An axial impeller lifts 3.9 l/s of filtered pool water to an outlet in a robot's sloping top. This part is the duct round the impeller. Heights are from its mounting plane, positions from the pump's upright axis.

- Impeller: 62 mm in diameter, blades between heights 6 and 16, 2,800 rpm.
- Gap at the blade tips: 1 to 2 mm all round.
- Mounting: three bosses for 3.5 mm screws on a radius of 43 mm, 120° apart, one of them square to the robot's length.
- Guard vanes stand round the inlet, their tops 0.3 mm below the mounting plane.
- Outlet collar: bore 65 mm, outside 68. Its lower edge slopes 6.3°, higher toward the rear, and crosses the axis at height 30.5. Meet it closely without touching.
- Water enters from all sides below the mounting plane.
- Load: about 1 kPa of water pressure.
- Chlorinated water to 35 °C; yearly need 30,000.

Pressure is slight, so roundness and cost decide. Polypropylene takes up almost no water and keeps the tip gap as moulded.

The bore is 65 mm across just above the mouth and narrows by 0.5 to 0.7 mm toward the top. That taper lets the core draw out downward, and the gap at the blades stays between 1.3 and 1.5 mm. Over the first 3 mm the mouth opens to 68 mm, so water coming in from the sides turns upward more easily.

The wall is about 2.5 mm thick. A flange of the same thickness carries three 10 mm wide lugs with 4 mm holes for the screws.

The top is cut at 6.3°, parallel to the outlet collar and 1 mm below it. Less water would escape through 0.2 mm, but that is too small a gap to keep the collar off every duct: the duct's own height can vary by about that much, and the moulded parts between its bosses and the collar add their share. At 1 kPa about 0.2 l/s escapes through the gap of 1 mm, some 4% of the flow.

CAD program (build123d, mm):

```python
"""Pump cowl, drawn in the robot's frame: x points forward and z up, the pump's axis stands at x = -66, y = 0, and the mounting plane lies at z = 137."""

import math
from build123d import *

WALL = 2.5
CLEAR = {2.9: 3.3, 3.5: 4, 4.2: 4.7}


def polar(centre, r, degrees):
    return (centre[0] + r * math.cos(math.radians(degrees)), centre[1] + r * math.sin(math.radians(degrees)))


TOP_Z = 150
SLOPE = 6.3
PUMP_AT = (-66, 0)
COWL_Z, COWL_BOLT_R, COWL_TOP = 137, 43, 9.2  # the sloping top stays 1 mm below the outlet collar
COWL_SCREWS = [polar(PUMP_AT, COWL_BOLT_R, a) for a in (90, 210, 330)]
GRILLE_D = 65
TOP = Pos(0, 0, TOP_Z) * Rot(0, SLOPE, 0)


def slab(x0, x1, y0, y1, z0, z1):
    return Solid.make_box(abs(x1 - x0), abs(y1 - y0), abs(z1 - z0), Plane((min(x0, x1), min(y0, y1), min(z0, z1))))


def turned(points):
    """Solid of revolution about z from (radius, z) points."""
    return Solid.revolve(Face(Wire.make_polygon([(r, 0, z) for r, z in points])), 360, Axis.Z)


def under(w):
    """All that lies below the sloping plane w."""
    return TOP * slab(-400, 400, -400, 400, w - 400, w)


r, h = GRILLE_D / 2, 45
with BuildPart() as cowl:
    with Locations(PUMP_AT):
        add(turned([(r + 1.5, COWL_Z), (r + 4, COWL_Z), (r + 4, COWL_Z + WALL), (r + 2.6, COWL_Z + WALL), (r + 1.8, COWL_Z + h), (r - 0.5, COWL_Z + h), (r, COWL_Z + 3)]))
    with BuildSketch(Plane.XY.offset(COWL_Z)):
        for at in COWL_SCREWS:
            SlotCenterPoint(tuple(p + (q - p) * 0.95 for p, q in zip(PUMP_AT, at)), at, 10)
        with Locations(*COWL_SCREWS):
            Circle(CLEAR[3.5] / 2, mode=Mode.SUBTRACT)
        with Locations(PUMP_AT):
            Circle(r + 2, mode=Mode.SUBTRACT)
    extrude(amount=WALL)
    add(under(COWL_TOP), mode=Mode.INTERSECT)

result = cowl.part
```
